A fixed steel pin, on which a small servo's gears turn, needs a firm lower end in a plastic deck.

1. The pin is 1.5 mm in diameter, hardened, and must never turn or lift.
2. The deck is glass-filled nylon, 1 mm thick. The hole in it can be made to suit.
3. The motor's flat face lies against the deck's underside, so nothing may stand out below.
4. The lowest gear runs 0.25 mm above the deck, with 0.1 mm of its end float below it. It must not rub on the plastic.
5. At stall the pin pushes sideways here with about 75 N.
6. The piece goes in from above, against an anvil.
7. Quantity: 30,000 a year.

Pressed straight into the deck, the pin would bear on 1.5 x 1 mm of nylon: 75 N gives 50 MPa. A bush of 3.4 mm brings that down to 22 MPa. Brass C360 turns quickly from bar and is a good face for a steel gear to rub on.

The bush is 1.15 mm long. It ends flush with the deck's underside, so the motor still lies flat, and stands 0.15 mm above the top. That leaves the gear its 0.1 mm of float and makes it touch brass, not plastic.

With only 1 mm of deck to hold it, a smooth press fit could creep loose, so the outside has a straight knurl that bites into the nylon. The bore is reamed to 1.49 mm, a 0.01 mm press on the pin. Small chamfers lead the pin into the bush and the bush into the deck.

CAD program (FreeCAD, mm):

```python
"""Main bush, drawn upside down: z = 0 is its upper end, where the pin enters, and the other end leads into the deck."""

import math
import FreeCAD as App
import Part
from FreeCAD import Vector

PIN_PRESS = 0.01  # a pin in its lower bush
BREAK = 0.1
MOUTH_ANGLE = 60
MAIN_PIN_D = 1.5

outside = 3.4
bore = MAIN_PIN_D - PIN_PRESS
length = 1.15
mouth = BREAK

body = Part.makeCylinder(outside / 2, length)  # a straight knurl is drawn smooth, at the diameter that it is rolled on
end_edges = [e for e in body.Edges if e.CenterOfMass.z > length - 0.01]
body = body.makeChamfer(BREAK, end_edges)

# the bore, with a chamfered mouth
radius, flare = bore / 2, mouth * math.tan(math.radians(MOUTH_ANGLE / 2))
body = body.cut(Part.makeCylinder(radius, length + 2, Vector(0, 0, -1)))
result = body.cut(Part.makeCone(radius + flare, radius, mouth))

Part.show(result)
```
